A lead screw pushes and pulls a robot's wrist with up to 390 N, and its ball bearing must not walk out of the bulkhead that holds it. From the screw's axis: the bearing is 14 mm across, flush with the bulkhead's face, and only its outer ring, outside a diameter of 8.1 mm, may be touched. M3 threads lie 11.5 mm above and below. The screw's locknut turns in front, with a 7.5 mm collar and a hexagon that starts 2.5 mm ahead of the face. A cable bush 10 mm wide sits 9 mm across and 22 below. Fifty a year.

Only pull toward the open side loads this part, so a flat plate with two screws will do. I laser-cut it from 2 mm stainless sheet; that stays 0.5 mm behind the nut's hexagon and needs no coating.

The hole is 11.5 mm wide. It covers 1.25 mm of the outer ring all round and stays well clear of the inner ring and the turning collar.

The outline is a slot shape, 32 × 20 mm, upright over the two screws, which leaves about 3 mm to the cable bush. Each screw takes 195 N about 5 mm from the ring's edge. Beside the hole only 8.5 mm of width is left to bear that: 195 × 5.2 / (8.5 × 2² / 6) = 179 MPa at the peak thrust, against a yield of about 205. In 1 mm sheet it would be four times as much, and would yield.

The model, in CadQuery:

```python
"""Bearing retainer. The lead screw's axis is the x axis, z is up, and the bulkhead's face lies at x = 227."""

import cadquery as cq

BULKHEAD_X = (217, 227)
RETAINER_T = 2
B30_5 = (5, 14, 7)
CLEARANCE = {2.9: 3.4, 3: 3.4, 3.9: 4.5, 4: 4.5, 5: 5.5, 6: 6.6, 8: 9}
RETAINER_SCREWS = [(0, -11.5), (0, 11.5)]  # metric screws and locknuts are set with thread locker

plate = (
    cq.Workplane("YZ", origin=(BULKHEAD_X[1], 0, 0))
    .slot2D(32, 20, 90)
    .extrude(RETAINER_T)
    .faces(">X")
    .workplane(origin=(0, 0, 0))
    .hole(B30_5[1] - 2 * 1.25)
    .pushPoints(RETAINER_SCREWS)
    .hole(CLEARANCE[3])
)

result = plate
```
